- Clamps a copper cable lug to a copper bushing conductor, and carries an insulating plug on its other end.
- x = 0 is the face that bears on the washers; the conductor lies towards minus x.
- Washers and lug: 17 mm holes, 23.5 mm thick together. Then the conductor: M16 × 2, 29 mm of full thread.
- Plug: a cup 26.5 mm across reaches over the screw's head. Its floor stops on the head at x = 8, and an M16 thread goes on from there with 16.5 mm of full thread.
- Fitted at 50 Nm. The plug goes on at 30 Nm but must bear 50.
- Turned with a socket from behind, inside a sealed rubber chamber.
- Works at up to 90 °C; 30,000 needed a year.

The weak place is the thread relief behind the head, 13 mm across. If the plug is pulled up to 50 Nm, the tail sees about 15.6 kN, or 118 MPa. If all the torque reached the relief too, it would add 116 MPa of shear. Together that is about 235 MPa. Soft copper would yield; hard chromium-copper bar holds about 350 MPa, and it expands with the copper it clamps.

Hexagon bar of 22 mm across flats gives the head without milling. Its corners measure 25.4 mm and clear the 26.5 mm cup. The head is 8 mm long.

The shank is 48 mm, so 24.5 mm enters the conductor and leaves 4.5 mm of full thread beyond its end. Only its last 30 mm is threaded. The tail is 18 mm long, with a 3 mm relief so the plug can run right down to the head.

The part in CadQuery (millimetres):

```python
"""Clamping screw."""

import math

import cadquery as cq

THREAD = 16
SCREW_AF = 22
SCREW_FACE_D = 21.8
SCREW_HEX_L = 8
SCREW_L = 48
TAIL_L = 18
RELIEF_D, RELIEF_L, THREAD_CHAMFER = 13, 3, 1.5


r, relief, face, end = THREAD / 2, RELIEF_D / 2, SCREW_FACE_D / 2, SCREW_HEX_L + TAIL_L
clear = face + 2 * THREAD_CHAMFER

# Half section to revolve: (along the axis, radius)
turned = (
    cq.Workplane("XZ")
    .moveTo(-SCREW_L, 0)
    .lineTo(-SCREW_L, r - THREAD_CHAMFER)
    .lineTo(THREAD_CHAMFER - SCREW_L, r)
    .lineTo(-0.4, r)
    .tangentArcPoint((0, r + 0.4), relative=False)
    .lineTo(0, face)
    .lineTo(THREAD_CHAMFER, clear)
    .lineTo(SCREW_HEX_L - THREAD_CHAMFER, clear)
    .lineTo(SCREW_HEX_L, face)
    .lineTo(SCREW_HEX_L, relief)
    .lineTo(SCREW_HEX_L + RELIEF_L, relief)
    .lineTo(SCREW_HEX_L + RELIEF_L, r)
    .lineTo(end - THREAD_CHAMFER, r)
    .lineTo(end, r - THREAD_CHAMFER)
    .lineTo(end, 0)
    .close()
    .revolve(360, (0, 0, 0), (1, 0, 0))
)

screw = (
    cq.Workplane("YZ")
    .workplane(offset=-SCREW_L)
    .polygon(6, SCREW_AF / math.cos(math.pi / 6))
    .extrude(SCREW_L + end)
    .intersect(turned)
)

result = screw
```
